Needed: the fast shaft of a robot's wrist gear, 300 a year, driven at 3,000 rpm by a toothed belt with 24 teeth per pulley, 3 mm pitch and 6 mm width.

Distances run outward from the middle of the fork. A 5 × 11 × 5 mm ball bearing sits at 24 to 29, and an 8 × 16 × 5 one at 55.6 to 60.6. A lip seal for a 10 mm shaft lies at 61.5 to 64.5, and the belt's midline at 68.75. The gear's wave generator, with an 8 mm bore, sits at 43.5 to 54.6; a 1 mm spacer parts it from the larger bearing. Two M3 set screws, 90 degrees apart at 45.8, hold it. It is slid on from the inner end. Torque reaches 0.8 N m, and the belt pulls with up to 140 N.

A separate pulley would need a key or clamp on a 10 mm shaft. I cut the teeth into the shaft itself, on a 22.2 mm head, 7.5 mm wide. The piece is turned from C45, and the grooves are milled. The 10 mm journal can't stay as turned: the seal's lip would wear a groove in soft steel, and turning marks can pump grease out. The lip needs at least 45 HRC and Ra 0.2 to 0.8 µm. So this journal is turned 0.2 mm over size, induction-hardened to 50 to 55 HRC, and plunge-ground to 10 mm and that finish. The rest of the shaft stays soft, so that the set screws can bite into their flats.

From the head inward the diameters only fall: 10 for the seal, 8 for bearing and wave generator, 6.5, then 5 for the tip bearing. Everything slides on from one end, and the step from 10 to 8 locates the larger bearing. The teeth have no flanges, so the belt slips on last.

The 5 mm journal runs on to 29.5, which leaves a 0.5 mm gap between the tip bearing and the 6.5 mm shoulder. The larger bearing already holds the shaft endways, so with the shoulder at 29 a small error in length would press the two bearings against each other.

Two flats, 0.5 mm deep, take the set screws. They keep the wave generator from turning, and burrs from the screws stay below the 8 mm surface. The flats run 2 mm past the screws.

The belt acts 10.7 mm outside the bearing's middle. That is 1.5 N m of bending, or about 30 MPa at 8 mm diameter.

CAD program (CadQuery, mm):

```python
"""J5 input shaft."""

import math
import cadquery as cq

TIGHT = 0.02  # half of this comes off the tip journal, so that it slides into its bearing
CHAMFER = 0.3
CUP_17_WIDTH, CUP_17_LENGTH, CUP_17_PROUD = 6.5, 32.5, 4.6
SHIM = 0.2  # diamond-coated foil under each cup; on bare metal its screws would slip below the peak torque
BELT_PITCH, BELT_TEETH, BELT_FACE = 3, 24, 7.5
BELT_LAND, BELT_GROOVE, BELT_DEPTH = 0.38, 2, 1.28
INPUT_BEARING_BORE, INPUT_BEARING_WIDTH = 8, 5
TIP_BEARING_BORE, TIP_BEARING_WIDTH = 5, 5
INPUT_SEAL_BORE, INPUT_SEAL_WIDTH = 10, 3  # its journal is induction-hardened to 50 to 55 HRC, and plunge-ground to Ra 0.2 to 0.8
CUP_FLOOR = 26.5  # the J5 cup is screwed to the wrist here
J5_SEAT = CUP_FLOOR + SHIM + CUP_17_LENGTH - CUP_17_WIDTH - CUP_17_PROUD
J5_LID_TOP, J5_TEETH_Y = 64.5, 65
CAM_FLAT, CAM_FLAT_PAST = 0.5, 2  # two flats on the J5 input shaft take the wave generator's set screws: their depth, and their run past the screws


def lathe_outline(start, outside, chamfer):
    """The half section as (r, z), up the outside."""
    r, z = 0, start
    points = [(r, z)]
    for d, end in outside:
        size = min(chamfer, (d / 2 - r) / 3)
        points += [(d / 2 - size, z), (d / 2, z + size), (d / 2, end)]
        r, z = d / 2, end
    return points[:-1] + [(r, z - chamfer), (r - chamfer, z), (0, z)]


PITCH_RADIUS = BELT_TEETH * BELT_PITCH / (2 * math.pi)
TIP_RADIUS = round(PITCH_RADIUS - BELT_LAND, 2)

INPUT_BEARING_Z = J5_LID_TOP - INPUT_SEAL_WIDTH - 0.9 - INPUT_BEARING_WIDTH
TIP_BEARING_Z = CUP_FLOOR - TIP_BEARING_WIDTH / 2
TIP_GAP = 0.5  # from the tip bearing to the shaft's shoulder; the larger bearing alone holds the shaft endways
J5_SHAFT = [
    (TIP_BEARING_BORE - TIGHT / 2, TIP_BEARING_Z + TIP_BEARING_WIDTH + TIP_GAP),
    (6.5, TIP_BEARING_Z + 12),
    (INPUT_BEARING_BORE, INPUT_BEARING_Z + INPUT_BEARING_WIDTH),
    (INPUT_SEAL_BORE, J5_TEETH_Y),
    (2 * TIP_RADIUS, J5_TEETH_Y + BELT_FACE),
]
CAM_FLAT_R, CAM_FLAT_END = INPUT_BEARING_BORE / 2 - CAM_FLAT, J5_SEAT - CUP_17_PROUD / 2 + CAM_FLAT_PAST

shaft = (
    cq.Workplane("XZ")
    .polyline(lathe_outline(TIP_BEARING_Z, J5_SHAFT, CHAMFER))
    .close()
    .revolve(360, (0, 0), (0, 1))
)

# A pulley's round-bottomed grooves, half a pitch off the x axis.
grooves = (
    cq.Workplane("XY", origin=(0, 0, J5_TEETH_Y))
    .polarArray(TIP_RADIUS - BELT_DEPTH + 1.5 * BELT_GROOVE, 180 / BELT_TEETH, 360, BELT_TEETH)
    .slot2D(3 * BELT_GROOVE, BELT_GROOVE)
    .extrude(BELT_FACE)
)

cam_flat = cq.Workplane("XY", origin=(CAM_FLAT_R, 0, TIP_BEARING_Z)).box(
    2 * CAM_FLAT, INPUT_BEARING_BORE, CAM_FLAT_END - TIP_BEARING_Z, centered=(False, True, False)
)

result = (
    shaft
    .cut(grooves)
    .cut(cam_flat)
    .cut(cam_flat.rotate((0, 0, 0), (0, 0, 1), 90))
)
```
